This plate closes the underside of a folding quadcopter's arm joints. Positions are from its centre, in mm.
- Four pivot sleeves at (±34.5, ±44): 7.06 mm press seats, 2.6 mm long, with 14 mm heads below. The heads seat 3 mm below the arms' underside.
- Four M3 thumb screws from below at (±12.5, ±30), with 3 mm plain shanks.
- Four 6 mm round spacers at (±15.25, ±40.5), entering from above. The plate must slide on them.
- Countersunk M3 board screws, heads up to 6.7 mm, go in from below on a 30.5 mm square.
- Each arm pulls up with 119 N at its pivot and presses down with 99 N at its lock.
- The folded frame must fit a width of 105 mm.
- Outdoor use; 1,000 a year. Our router can't cut carbon fibre.

The sleeve heads fix the thickness at 3 mm. The plate is carbon-fibre epoxy sheet of 50 GPa and 500 MPa, with its main fibres along y. Our router can't cut that, so the plates are bought ready cut from a shop that can.

The waist needs this sheet. The two arms at one end bend it with 2 × (119 × 44 − 99 × 30) = 4,530 N mm. Beside the window 29.5 mm of width is left, with a section modulus of 29.5 × 3² / 6 = 44.3 mm³, so the stress is 102 MPa if this plate takes it alone, about a fifth of the sheet's strength. Phenolic laminate, which our router cuts, breaks at about 100 to 135 MPa, and at some 7 GPa it bends seven times as far. A plate of it must not fly.

Pivot holes are 7.0 mm, which gives the sleeves 0.01 to 0.07 mm of press. Lock holes are 3.2 mm, close on the screw shank. Both have a 0.3 mm lead-in on the underside, where the parts enter. The spacer holes are 6.2 mm so that the plate slides, and are chamfered on top. Four 6.8 mm holes pass the board screws' heads.

The outline is an X. Each ear keeps at least 9.3 mm round its pivot, which covers the 14 mm head, and the plate is 90.5 mm wide over the ears. The waist is 44 mm, leaving 3.3 mm outside the access holes. Outline edges are chamfered 0.3 mm on both faces, so an arm's tail slides in without catching. There is also a hexagonal window, with small holes in the ears and on the centreline.

CAD program (FreeCAD, mm):

```python
"""Bottom plate."""

import math
import FreeCAD as App
import Part
from FreeCAD import Vector

BOTTOM_T = 3  # carbon-fibre epoxy sheet of 50 GPa and 500 MPa, with its main fibres along y
PIVOT = (34.5, 44)
LOCK = (12.5, 30)
INNER_POST = (15.25, 40.5)
CORNERS = {"front right": (1, -1), "front left": (-1, -1), "rear left": (-1, 1), "rear right": (1, 1)}
LEAD_IN = 0.3  # chamfer round both faces of arms and plates, which leads the tails into the sandwich, and at the mouth of each fit
LOCK_HOLE = 3.2  # close on the thumb screw's plain shank
PIVOT_HOLE = 7
STACK = 30.5  # flight controller pattern 30.5 x 30.5, M3
STACK_ACCESS = 6.8  # passes the head of a countersunk board screw, which goes in with this plate in place
HEX_WINDOW = 14.5  # across flats
WINDOW_R = 1.5
EAR_HOLES = ((31, 31.5), (22, 39))
EAR_HOLE = 2.5
CENTRE_HOLE_Y = 22.5
CENTRE_HOLE = 2.8
WAIST = 22
EAR = [(WAIST, 17.3, 10), (42, 37, 6), (45.8, 45.7, 3), (37, 54.8, 3), (30, 53, 6)]
BOTTOM_QUARTER = [*EAR, (21.5, 48.7, 3), (13, 48.7, 4)]
BOTTOM_NOTCH = (0, 42, 4)
SPACER_D = 6
SPACER_GUIDE = SPACER_D + 0.2  # in the bottom plate


def four(place):
    return [(sx * place[0], sy * place[1]) for sx, sy in CORNERS.values()]


def square(side):
    return four((side / 2, side / 2))


def across_x(corners):
    """The same corners on the other side of x = 0, in the order that carries an outline on."""
    return [(-x, y, r) for x, y, r in reversed(corners)]


def across_y(corners):
    return [(x, -y, r) for x, y, r in reversed(corners)]


def outline(corners):
    """A face through corners (x, y, radius)."""
    points = [Vector(x, y, 0) for x, y, _ in corners]
    arcs = []
    for i, (_, _, radius) in enumerate(corners):
        p = points[i]
        to_last = (points[i - 1] - p).normalize()
        to_next = (points[(i + 1) % len(points)] - p).normalize()
        half = to_last.getAngle(to_next) / 2
        inward = (to_last + to_next).normalize()
        setback = radius / math.tan(half)
        middle = p + inward * (radius / math.sin(half) - radius)
        arcs.append((p + to_last * setback, middle, p + to_next * setback))
    edges = []
    for i, (start, middle, end) in enumerate(arcs):
        edges.append(Part.Arc(start, middle, end).toShape())
        edges.append(Part.LineSegment(end, arcs[(i + 1) % len(arcs)][0]).toShape())
    return Part.Face(Part.Wire(edges))


def hex_window():
    reach = HEX_WINDOW / 2 / math.cos(math.radians(30))
    return outline([(reach * math.sin(math.radians(a)), reach * math.cos(math.radians(a)), WINDOW_R) for a in range(0, 360, 60)])


def hole(place, d):
    return Part.makeCylinder(d / 2, BOTTOM_T + 2, Vector(place[0], place[1], -1))


def lead_in(place, d, z, direction):
    """The countersink at the mouth of a hole, from the face at z into the plate."""
    return Part.makeCone(d / 2 + LEAD_IN, d / 2, LEAD_IN, Vector(place[0], place[1], z), Vector(0, 0, direction))


rear = [*BOTTOM_QUARTER, BOTTOM_NOTCH, *across_x(BOTTOM_QUARTER)]
up = Vector(0, 0, BOTTOM_T)
plate = outline([*rear, *across_y(rear)]).extrude(up).cut(hex_window().extrude(up))
plate = plate.makeChamfer(LEAD_IN, [e for e in plate.Edges if e.BoundBox.ZLength < 0.01])

cutters = []
for place, d in ((PIVOT, PIVOT_HOLE), (LOCK, LOCK_HOLE)):
    for p in four(place):
        cutters += [hole(p, d), lead_in(p, d, 0, 1)]
for p in four(INNER_POST):
    cutters += [hole(p, SPACER_GUIDE), lead_in(p, SPACER_GUIDE, BOTTOM_T, -1)]
for p in square(STACK):
    cutters.append(hole(p, STACK_ACCESS))
for place in EAR_HOLES:
    for p in four(place):
        cutters.append(hole(p, EAR_HOLE))
for p in ((0, CENTRE_HOLE_Y), (0, -CENTRE_HOLE_Y)):
    cutters.append(hole(p, CENTRE_HOLE))

result = plate.cut(cutters)
Part.show(result)
```
